The horn turns a servo's rotation into the push and pull of a boat's rudder rod. Take z 0 at the tip of the output spline, on which it bears.

The spline has 25 teeth, 4.9 mm over the tips and 4.4 at the roots, and runs down to z -3. The case ends at z -3.4. A 2×6 mm screw with a 5 mm flange and a dome 4 mm across holds the horn; its hole in the spline is 5.5 mm deep.

The rod is 1 mm wire and must travel at least 14 mm as the horn turns 45° each way. With the servo at neutral, it must be possible to fit the horn within 2° of square to the rod. Stall torque is 0.294 N m. Damp hull, -10 to 50 °C; 200,000 a year.

One spline tooth is 14.4°, so a single arm could be 7.2° out. Four equal arms solve that: 90° is six and a quarter teeth, so each arm offers a setting 3.6° from the next, and the nearest is within 1.8°.

The travel needs a hole at 9.9 mm or more. I put the outer one at 11 mm, for 15.6 mm, and two more at 8.4 and 5.8 mm for shorter throws. All are 1.1 mm across, which gives the wire 0.1 mm of play. At 1.0 mm they would leave a full-size wire none to turn in and would need easing by hand, on 200,000 horns a year.

Stall puts 26.7 N on the outer hole, square to the arm. The arms are 1.4 mm thick and widen toward the hub, which keeps bending near 20 MPa. PA6 takes that even when damp, and it is tough when the rudder knocks.

The hub reaches 3 mm down over the spline, 0.4 mm clear of the case, with a wall of about 1.3 mm. The screw's flange sits in a shallow ringed well. The mould parts under the arms.

The part in CadQuery (millimetres):

```python
"""Horn. The origin lies where the spline's tip bears, level with the underside of the arms."""

import math
import cadquery as cq

EDGE_R = 0.2
LEAD_IN = 0.3
SPLINE_TEETH = 25
SPLINE_D = 4.9
SPLINE_ROOT_D = 4.4
SPLINE_L = 3
HORN_SPAN, HORN_T, HORN_TIP_R, HORN_TAPER, HORN_ROOT_R, HORN_EDGE_R = 26.2, 1.4, 1.6, 11.5, 2, 0.3
HUB_D, RING_D, RING_H, WELL_D, WELL_DEPTH = 7.6, 7.8, 0.35, 6.4, 0.3
HORN_HOLE_D, HORN_HOLES = 1.1, (5.8, 8.4, 11)  # for a 1 mm pushrod, with play to turn
HORN_BORE = 2.2
FLANGE_D = 5


def polar(radius, angle):
    return (radius * math.cos(angle), radius * math.sin(angle))


def serration(grow=0):
    """The output spline's outline."""
    step = 2 * math.pi / SPLINE_TEETH
    corners = ((-0.4, SPLINE_ROOT_D), (-0.1, SPLINE_D), (0.1, SPLINE_D), (0.4, SPLINE_ROOT_D))
    points = [polar(d / 2 + grow, (k + part) * step) for k in range(SPLINE_TEETH) for part, d in corners]
    return cq.Workplane("XY").polyline(points).close()


def mouth(d, size=LEAD_IN):
    """The cone that cuts a lead-in at a hole's mouth, which lies on z = 0 and opens down."""
    return cq.Workplane(obj=cq.Solid.makeCone(d / 2 + size, d / 2, size))


reach, taper = HORN_SPAN / 2 - HORN_TIP_R, math.radians(HORN_TAPER)
flank = (reach + HORN_TIP_R * math.sin(taper), HORN_TIP_R * math.cos(taper))
root = flank[1] + flank[0] * math.tan(taper)
arm = (
    cq.Workplane("XY")
    .polyline([flank, (0, root), (0, -root), (flank[0], -flank[1])])
    .threePointArc((HORN_SPAN / 2, 0), flank)
    .close()
    .extrude(HORN_T)
)
horn = arm
for angle in (90, 180, 270):
    horn = horn.union(arm.rotate((0, 0, 0), (0, 0, 1), angle))
horn = (
    horn.edges("|Z")
    .edges(cq.selectors.BoxSelector((-root, -root, -1), (root, root, HORN_T + 1)))
    .fillet(HORN_ROOT_R)
)
horn = horn.faces(">Z").edges().fillet(HORN_EDGE_R)

# Hub, and the ring round the screw's well
hub = cq.Workplane("XY").circle(HUB_D / 2).extrude(-SPLINE_L).faces("<Z").edges().chamfer(EDGE_R)
ring = cq.Workplane("XY", origin=(0, 0, HORN_T)).circle(RING_D / 2).extrude(RING_H)
well = cq.Solid.makeCone(
    FLANGE_D / 2 + EDGE_R, WELL_D / 2, WELL_DEPTH + RING_H, pnt=cq.Vector(0, 0, HORN_T - WELL_DEPTH)
)
horn = horn.union(hub).union(ring).cut(cq.Workplane(obj=well))
horn = horn.faces(">Z").edges().fillet(HORN_EDGE_R)

# Spline socket, screw hole and pushrod holes
horn = horn.cut(serration(0.01).extrude(-SPLINE_L))
horn = horn.cut(mouth(SPLINE_ROOT_D - LEAD_IN / 2, 1.5 * LEAD_IN).translate((0, 0, -SPLINE_L)))
horn = horn.cut(cq.Workplane("XY").circle(HORN_BORE / 2).extrude(HORN_T))
for radius in HORN_HOLES:
    horn = horn.cut(cq.Workplane("XY").polarArray(radius, 0, 360, 4).circle(HORN_HOLE_D / 2).extrude(HORN_T))

result = horn
```
